Four screws hold a servo motor's aluminium case together from end to end. Measure from the front flange's rear face.

- The screw's seat is 183.5 mm behind that face, at the bottom of a counterbore 9.5 mm across and 5.5 mm deep. Nothing may stand out of it.
- The way through is 5.5 mm in diameter, and all the clamped metal is aluminium.
- The flange has M5 threads, 10.1 mm deep, in aluminium.
- The screws stand on a 94 mm square. Friction in the joint must pass 60 Nm, and shaft load and weight add about 300 N to a screw.
- Assembled at 20 °C, the case runs at 106 °C.
- 1,600 a year, tightened from the rear.

Heat decides the strength. Aluminium outgrows steel by 11.5e-6 × 86 K, which strains the screw by 0.1% and adds up to 4 kN. Tightened to 5 kN, it may carry 9 kN hot, or 634 MPa on the thread's 14.2 mm². Class 8.8 yields at about 640 MPa, so the screw is 23MnB4, hardened to 10.9. For the torque, 1.5 kN a screw would do at a friction of 0.15.

The length is 192 mm, beyond stock screws, so it is headed from wire and the thread rolled. It enters the flange by 8.5 mm, 1.7 diameters, which suits aluminium, and stops 1.6 mm short of the thread's end.

The head is the usual M5 socket head, 8.5 mm across and 5 mm high. It drops into the counterbore and ends 0.5 mm below the surface, with a 4 mm hexagon for the key.

The part in CadQuery (millimetres):

```python
"""Tie screw. z = 0 is the seat under the head, 183.5 mm behind the flange's rear face; z points rearward, toward the head."""

import math

import cadquery as cq

SOCKET_HEAD = {2.5: (4.5, 2), 3: (5.5, 2.5), 4: (7, 3), 5: (8.5, 4)}  # ISO 4762: head and key
TIE_M = 5
TIE_L = 192

m = TIE_M
length = TIE_L

head, key = SOCKET_HEAD[m]
shank = cq.Workplane("XY").circle(m / 2).extrude(-length).faces("<Z").edges().chamfer(0.12 * m)
socket = (
    cq.Workplane("XY")
    .workplane(offset=m)
    .polygon(6, key / math.cos(math.pi / 6))
    .extrude(-0.55 * m)
)
screw = (
    cq.Workplane("XY")
    .circle(head / 2)
    .extrude(m)
    .faces(">Z")
    .edges()
    .chamfer(m / 10)
    .union(shank)
    .cut(socket)
)

result = screw
```
